A knob outside a wooden metronome case moves a slide inside it by 14 mm, and this piece joins the two. The clockwork enters the case from below, so the piece is put through the wall afterwards. The slide's flat underside has two M2 threads 5.5 mm apart along the travel. With the slide pulled out, the outer face of a trim plate on the wall is 13 mm beyond the outer thread; its opening is 6.8 mm wide and 2.5 mm high, and the wall leans 12.5°, so the plate stands further out lower down. The knob has a collar 8 mm across and a slot 1.6 mm wide and 2.4 mm deep in its back. It must not touch the plate when pushed home. A thumb may push 8 N on the knob's rim, 6 mm off centre. The outer part is seen and handled. 2,000 a year.

The piece must pass a narrow opening and be fixed from below, so a flat strip does it: 6 mm wide and 1.5 mm thick, with about 0.4 mm of air all round in the leaning plate.

Length follows from the travel. The strip reaches 31.9 mm beyond the outer thread, of which 2.4 mm sits in the knob's slot, to be soldered there. Pushed home, the collar still clears the leaning plate by about 1.7 mm.

Two 2.2 mm holes take the M2 screws. The inner corners are rounded to 1 mm, which helps the strip through the wall.

A push of 8 N on the rim bends it with about 50 N mm. Across a screw hole that is 50/1.43 = 35 MPa, so it stays straight.

It is cut from spring steel sheet, tumbled, and nickel-plated because it is handled. Baking after plating drives out hydrogen, which could make this steel brittle.

CAD program (CadQuery, mm):

```python
"""Selector stem.

The knob's end points to -Y, and the top face lies against the slide.
y = 0 is the middle of the case, 34 mm inward of the outer thread with the slide pulled out.
"""

import cadquery as cq

KNOB_Y = -63.5
KNOB_SLOT = 2.4
M2_CLEAR = 2.2
STEM_W = 6
STEM_T = 1.5
STEM_SCREWS = (-28.5, -34)

start, end = KNOB_Y - KNOB_SLOT, STEM_SCREWS[0] + 2.7
stem = (
    cq.Workplane("XY", origin=(0, start, 0))
    .box(STEM_W, end - start, STEM_T, centered=(True, False, False))
    .edges("|Z and >Y")
    .fillet(1)
    .faces(">Z")
    .workplane(origin=(0, 0, 0))
    .pushPoints([(0, y) for y in STEM_SCREWS])
    .hole(M2_CLEAR)
)

result = stem
```
